Liquid has to get from a hose onto a spinning atomiser disc without reaching the motor above it. One part should close the motor housing and deliver the liquid.

All heights are from the disc's underside. The housing is 46 mm across and ends at z = 24, with M3 threads at y = ±26. An 8 mm shaft comes down through it; a standard 8 × 16 × 5 seal is to be fitted. The disc's hub is 12 mm across and reaches z = 9. The disc's top is at z = 6.5, with a 26 mm opening round the hub for the liquid. The hose fitting pushes onto a plain round stem, 8 mm across and at least 16 mm long, pointing sideways. Flow is up to 7 litres a minute of crop chemicals, and the disc turns at up to 14,000 rpm. Allow for 40,000 a year.

Crop chemicals and a moulded stem point to glass-filled polypropylene, with one slide in the tool for the spout.

The heart is a throat about 19 mm in bore round the 12 mm hub. Its end stops at z = 7.5, 1 mm above the disc, and at 23.4 mm across it is narrower than the 26 mm opening, so the liquid falls between hub and rim.

The spout enters the throat at z = 13. Its bore tapers from 5.8 to about 5.2 mm for the core pin, so 7 litres a minute passes at 5.5 m/s at the narrow end. Some 17 mm of stem stands free for the fitting.

The seal sits above the throat, in a 16 mm seat that opens toward the motor. A ledge with a 10 mm hole under it shields the seal from the stream. An outer skirt reaches down to z = 9. Two ears, 3 mm thick, take the M3 screws from below.

With only flat faces between the cover's top and the housing's rim, spray that runs down the housing would creep in to the motor. The top therefore has a groove for an FKM O-ring 42 × 1: 0.75 mm deep, and from 41.6 to 44.4 mm across, so that it lies on the housing's 2.5 mm wide rim, inside the screws. The ring is squeezed by a quarter and the faces still meet, so the heights stay as they are. A bead of silicone would not do, as it does not stick to polypropylene.

CAD program (OpenSCAD, mm):

```openscad
// Feed cover.

$fn = 96;
eps = 0.01;

WALL = 2.5;  // mouldings
DRAFT = 1;
COVE = WALL / 2;
CLEAR_3 = 3.4;  // ISO 273 medium
SPOUT_D = 8;
SPINNER_D = 46;
FEED_Z = 13;
FEED_END = 40;
SPINNER_Z = 24;
SPINNER_SCREWS = [[0, -26], [0, 26]];

r = SPINNER_D / 2;
under = SPINNER_Z - 3;

// A block with rounded corners, full size at its top z1 and narrowing down to z0.
module rounded_block(x0, x1, y0, y1, corner, z0, z1, draft) {
    h = z1 - z0;
    hull()
        for (x = [x0 + corner, x1 - corner], y = [y0 + corner, y1 - corner])
            translate([x, y, z0])
                cylinder(h = h, r1 = corner - h * tan(draft), r2 = corner);
}

module shell() {
    rotate_extrude()
        intersection() {
            offset(r = -COVE) offset(delta = COVE)
                polygon([
                    [-5, 7.5], [11.7, 7.5], [12, under], [r - 2.7, under],
                    [r - 2.4, 9], [r - 0.4, 9], [r, SPINNER_Z], [-5, SPINNER_Z]
                ]);
            square([r + 1, SPINNER_Z + 1]);
        }
}

// web over the spout
module web() {
    length = r - 0.6 - 9;
    width = 8.8;
    h = SPINNER_Z - FEED_Z;
    inset = h * tan(DRAFT);
    translate([9 + length / 2, 0, SPINNER_Z])
        mirror([0, 0, 1])
            linear_extrude(height = h, scale = [1 - 2 * inset / length, 1 - 2 * inset / width])
                square([length, width], center = true);
}

// throat, and the seat of a seal 8 x 16 x 5
module throat() {
    rotate_extrude()
        polygon([
            [0, 7], [9.6, 7], [9.3, 17.5], [5, 17.5], [5, 19],
            [8, 19], [8, SPINNER_Z + eps], [0, SPINNER_Z + eps]
        ]);
}

// groove for an O-ring 42 x 1 under the housing's rim
module groove() {
    rotate_extrude()
        polygon([
            [20.85, SPINNER_Z - 0.75], [22.15, SPINNER_Z - 0.75],
            [22.2, SPINNER_Z], [22.2, SPINNER_Z + eps],
            [20.8, SPINNER_Z + eps], [20.8, SPINNER_Z]
        ]);
}

difference() {
    union() {
        shell();
        rounded_block(-4.5, 4.5, -31, 31, 4, under, SPINNER_Z, 2);
        difference() {
            union() {
                shell();
                web();
            }
            rounded_block(11, r - 3, -2.2, 2.2, 1, FEED_Z + 5, SPINNER_Z + eps, 2);
        }
        translate([8, 0, FEED_Z])
            rotate([0, 90, 0])
                cylinder(h = FEED_END - 8, d = SPOUT_D);
    }

    rounded_block(11, r - 3, -2.2, 2.2, 1, FEED_Z + 5, SPINNER_Z + eps, 2);
    throat();
    groove();

    translate([6, 0, FEED_Z])
        rotate([0, 90, 0])
            cylinder(h = FEED_END - 6 + eps, d1 = 5.8 - 2 * (FEED_END - 6) * tan(0.55), d2 = 5.8);

    for (at = SPINNER_SCREWS)
        translate(at) {
            translate([0, 0, 8])
                cylinder(h = under - 8, d1 = 7.4, d2 = 7.4 - 2 * (under - 8) * tan(DRAFT));
            translate([0, 0, under - eps])
                cylinder(h = SPINNER_Z - under + 2 * eps, d = CLEAR_3);
        }
}
```
